This airtight box holds a sweeper's dust bag and filter. Origin: the fan's axis, on top of the steel shelf that carries the box; x rearward, y to the right.

- The fan seals from below with a foam ring, 80 mm outside and 50 inside.
- The filter's neck, with an O-ring 50 mm outside, needs a 49 mm seat in the floor. The filter is 110 mm wide and reaches 39 mm up.
- The bag, 200 x 298 x 306 mm, lifts out upward without tools.
- A 50 mm elbow enters the right side at x -48, z 310, by a flange with three holes on a 72 mm circle.
- A flat lid, 238 x 337 mm, closes the top.
- A vacuum sensor with M12 x 1 thread is fitted.
- A blocked hose gives 25 kPa.
- Room: x -183 to 101, y -182 to 187, height 385 mm.
- 400 a year.

A closed hollow with one mouth, 400 times a year, suits rotomoulding in polyethylene: one piece, no seams to leak, and a cheap mould. The box is 246 x 345 x 370 mm with 8 mm walls.

Suction sets the shape. A flat 8 mm panel 340 mm square would bow by about 0.0138 x 0.025 x 340^4 / (900 x 8^3) = 10 mm. Two beads, 10 mm deep, therefore run right round. They still leave 5 mm ahead of the bag and 5 mm behind it. Stiffness is to be tested.

On the floor 25 kPa makes 1.9 kN. Ten M5 inserts hold it down, six of them in a ring round the fan's seal. A cone, 2 mm deep and with its side at 30 degrees to the axis, leads the O-ring into its seat.

The mouth is 202 x 301 mm, just over the bag's size, and leaves a rim for the lid's gasket. Inserts for two hand knobs sit in that rim. All the box's inserts must be of the closed-end kind, because their holes go right through the walls and would leak.

CAD program (build123d, mm):

```python
"""Bag box, drawn about the sweeper's own origin: the brief's origin lies at x 530, y -40, z 580."""

import functools
from math import cos, radians, sin, tan
from build123d import *

X, Y, Z = Vector(1, 0, 0), Vector(0, 1, 0), Vector(0, 0, 1)
SENSOR_D = 12  # M12 x 1


def tand(a):
    return tan(radians(a))


def sind(a):
    return sin(radians(a))


def cosd(a):
    return cos(radians(a))


def shape(points):
    """A flat face through corners (u, v), or (u, v, radius) where the corner is round."""
    corners, ends, edges = [Vector(*p[:2]) for p in points], [], []
    for k, (p, given) in enumerate(zip(corners, points)):
        a, b = (corners[k - 1] - p).normalized(), (corners[(k + 1) % len(points)] - p).normalized()
        r, angle = given[2] if len(given) > 2 else 0, a.get_angle(b) / 2
        ends.append((p + a * (r / tand(angle)), p + b * (r / tand(angle))) if r > 0 else (p, p))
        if r > 0:
            edges.append(Edge.make_three_point_arc(ends[-1][0], p + (a + b).normalized() * (r / sind(angle) - r), ends[-1][1]))
    edges += [Edge.make_line(a[1], b[0]) for a, b in zip(ends, ends[1:] + ends[:1]) if (a[1] - b[0]).length > 1e-6]
    face = Face(Wire(edges))
    return face if face.normal_at().Z > 0 else -face


def disc(d, at=(0, 0)):
    return Face(Wire.make_circle(d / 2, Plane((*at, 0))))


def frame(u0, u1, v0, v1, r=0):
    return shape([(u0, v0, r), (u1, v0, r), (u1, v1, r), (u0, v1, r)])


def polar(d, count, first=0):
    return [(d / 2 * cosd(first + 360 * k / count), d / 2 * sind(first + 360 * k / count)) for k in range(count)]


def grid(us, vs):
    return [(u, v) for u in us for v in vs]


def either(v):
    return -v, v


def oblong(w, h, r, at=(0, 0)):
    return shape([(at[0] + i * w / 2, at[1] + j * h / 2, r) for i, j in ((-1, -1), (1, -1), (1, 1), (-1, 1))])


def laid(face, axis, a):
    """A face drawn in (y, z), (x, z) or (x, y), laid square to X, Y or Z at a."""
    return (Plane.YZ.offset(a) if axis == X else Plane.XZ.offset(-a) if axis == Y else Plane.XY.offset(a)) * face


def pad(face, axis, a, b, mode=Mode.ADD):
    """Extrudes one sketch or several along an axis from a to b, in the part that is being built."""
    extrude([laid(f, axis, a) for f in (face if isinstance(face, list) else [face])], b - a, dir=axis, mode=mode)


def pocket(face, axis, a, b):
    pad(face, axis, a, b, Mode.SUBTRACT)


def holes(places, d, axis, a, b):
    """Holes along an axis. One of a screw's own diameter is tapped."""
    pocket([disc(d, p) for p in places], axis, a, b)


def cut(*solids):
    add(list(solids), mode=Mode.SUBTRACT)


HOSE_AT, HOSE_D = (482, 175), 50
SHELF_Z = 580
BOX_X, BOX_Y, BOX_TOP, BOX_WALL = (366, 612), (-215, 130), 950, 8
BOX_MID = (sum(BOX_X) / 2, sum(BOX_Y) / 2)
BOX_KNOBS = [(BOX_MID[0] + x, BOX_MID[1]) for x in either(109)]
FAN_AT = (530, -40)
BOX_BOLTS = [*((BOX_MID[0] + x, BOX_MID[1] + y) for x, y in grid(either(100), either(145))), *((FAN_AT[0] + x, FAN_AT[1] + y) for x, y in polar(122, 6, 30))]
VACUUM_AT = (420, 640)  # a switch in the box's right wall
INLET_Z, ELBOW_BOLTS = 890, polar(72, 3, 90)
BOX_MOUTH = (202, 301)
BOX_RIBS = (700, 810)
FILTER_SEAT = 49
INSERT_HOLE = 7
FILTER_LEAD = (2, 30)  # the cone that leads the filter's O-ring into its seat: depth and angle


@functools.cache
def box_form(wall=0.0):
    """Two beads run round it, and stiffen its walls against 25 kPa when the hose is blocked."""
    rows = [(z + s * (reach + 0.41 * wall), deep + wall) for z in BOX_RIBS for s, reach, deep in ((-1, 22, 0), (-1, 12, 10), (1, 12, 10), (1, 22, 0))]
    with BuildPart() as form:
        loft([Pos(0, 0, z) * frame(BOX_X[0] + inset, BOX_X[1] - inset, BOX_Y[0] + inset, BOX_Y[1] - inset, 22 - inset) for z, inset in [(SHELF_Z + wall, wall), *rows, (BOX_TOP - wall, wall)]], ruled=True)
        fillet(form.edges().group_by(Axis.Z)[0] + form.edges().group_by(Axis.Z)[-1], 10 - wall)
    return form.part


def filter_mouth(above):
    """The lead-in cone's diameter, at a height above the box's floor."""
    return FILTER_SEAT + 2 * (FILTER_LEAD[0] + above) * tand(FILTER_LEAD[1])


with BuildPart() as box:
    add(box_form())
    cut(box_form(BOX_WALL))
    top, floor, side = (BOX_TOP - BOX_WALL - 1, BOX_TOP), (SHELF_Z, SHELF_Z + BOX_WALL + 1), (BOX_Y[1] - BOX_WALL - 1, BOX_Y[1])
    pocket(oblong(*BOX_MOUTH, 10, BOX_MID), Z, *top)
    holes(BOX_KNOBS, INSERT_HOLE, Z, *top)
    holes([FAN_AT], FILTER_SEAT, Z, *floor)
    cut(Pos(*FAN_AT, SHELF_Z + BOX_WALL - FILTER_LEAD[0]) * Solid.make_cone(FILTER_SEAT / 2, filter_mouth(1) / 2, FILTER_LEAD[0] + 1))
    holes(BOX_BOLTS, INSERT_HOLE, Z, *floor)
    holes([(HOSE_AT[0], INLET_Z)], HOSE_D + 0.5, Y, *side)
    holes([VACUUM_AT], SENSOR_D, Y, *side)
    holes([(HOSE_AT[0] + u, INLET_Z + v) for u, v in ELBOW_BOLTS], INSERT_HOLE, Y, *side)

result = box.part
```
